Empty card slots at the front of a server must be closed against radio leakage, yet let cooling air in. This part closes one low-profile PCIe slot and is swapped for a card's own bracket later.

Datum: the slot's centreline, the rear face of the cage's front web, and the outer face of the ledge that runs forward from the web at one end.

- The window in the web is 13.3 mm high and reaches 69.5 mm from the ledge.
- The cage's far wall has an opening 10.6 mm high, from 72.9 to 75.8 mm from the ledge. It is open for 1.1 mm behind the web's rear face. The part may reach 80 mm.
- An M3 thread in the ledge lies 5 mm ahead of the web's rear face and 7.7 mm above the centreline.
- The next slot is 20.32 mm away.
- One screw only, reached from the ledge's outer side.
- 6,000 a year.

With one screw allowed, the far end has to hook in. I bend the part from 0.8 mm galvanised steel. At 6,000 a year, a progressive die pays for the many holes.

The blade is 18.42 mm wide, the standard bracket width, and overlaps the window by 2.6 mm above and below. Its far end narrows to a tongue 10.2 mm wide, which enters the wall's opening with 0.4 mm of play. The tongue's corners are cut off at 1.2 mm so that it finds its way in. At the other end a tab turns forward along the ledge, with a 3.4 mm hole for the screw.

Air passes through 70 hexagonal holes, 3 mm across flats at 3.8 mm pitch. The webs between them are 0.8 mm, as wide as the sheet is thick. The holes add up to 70 × 7.8 = 546 mm², of which the window's edges cover about 5%, and each is small enough to hold back radio noise.

CAD program (CadQuery, mm):

```python
"""Low blank. A vented PCIe bracket. x runs from the tab's outer face to the tongue, y = 0 is the face that lies on the cage."""

from math import cos, radians
import cadquery as cq


def row(first, pitch, count):
    return [first + pitch * k for k in range(count)]


THIN = 0.8
BEND_R = 0.8
M3_CLEAR = 3.4
BRACKET_W = 18.42
TONGUE_W = 10.2
TAB_L = 10.6
TAB_HOLE = 7.7
HEX_AF, HEX_PITCH = 3, 3.8
LOW = dict(side=-1, length=79.2, tongue=5.8, hexes=(6.7, 20, 4), hole=5)

cage = LOW

length, (first, columns, count), up = cage["length"], cage["hexes"], -cage["side"]
neck, edge, tongue = length - cage["tongue"], BRACKET_W / 2, TONGUE_W / 2

half = [(length, tongue - 1.2), (length - 1.2, tongue), (neck, tongue), (neck, edge - 2), (neck - 2, edge), (2, edge)]
outline = half + [(x, -z) for x, z in reversed(half)]
vents = []
for k, x in enumerate(row(first, HEX_PITCH * cos(radians(30)), columns)):
    n = 7 - count if k % 2 else count
    vents += [(x, z) for z in row(-HEX_PITCH * (n - 1) / 2, HEX_PITCH, n)]

plate = (
    cq.Workplane("XZ")
    .polyline(outline)
    .close()
    .extrude(-THIN)
    .pushPoints(vents)
    .polygon(6, HEX_AF / cos(radians(30)))
    .cutBlind(-THIN)
)

bend = (
    cq.Workplane("XY")
    .moveTo(2.5, THIN)
    .lineTo(THIN + BEND_R, THIN)
    .tangentArcPoint((0, -BEND_R), relative=False)
    .lineTo(0, -1.8)
    .lineTo(THIN, -1.8)
    .lineTo(THIN, -BEND_R)
    .tangentArcPoint((THIN + BEND_R, 0), relative=False)
    .lineTo(2.5, 0)
    .close()
    .extrude(edge, both=True)
)

tab = (
    cq.Workplane("YZ")
    .polyline([(-1.8, -up * 6.8), (-TAB_L, -up * 6.8), (-TAB_L, up * 11), (-1.8, up * 11)])
    .close()
    .extrude(THIN)
    .edges("|X and <Y")
    .fillet(1.5)
    .moveTo(-cage["hole"], up * TAB_HOLE)
    .circle(M3_CLEAR / 2)
    .cutBlind(THIN)
)

result = plate.union(bend).union(tab)
```
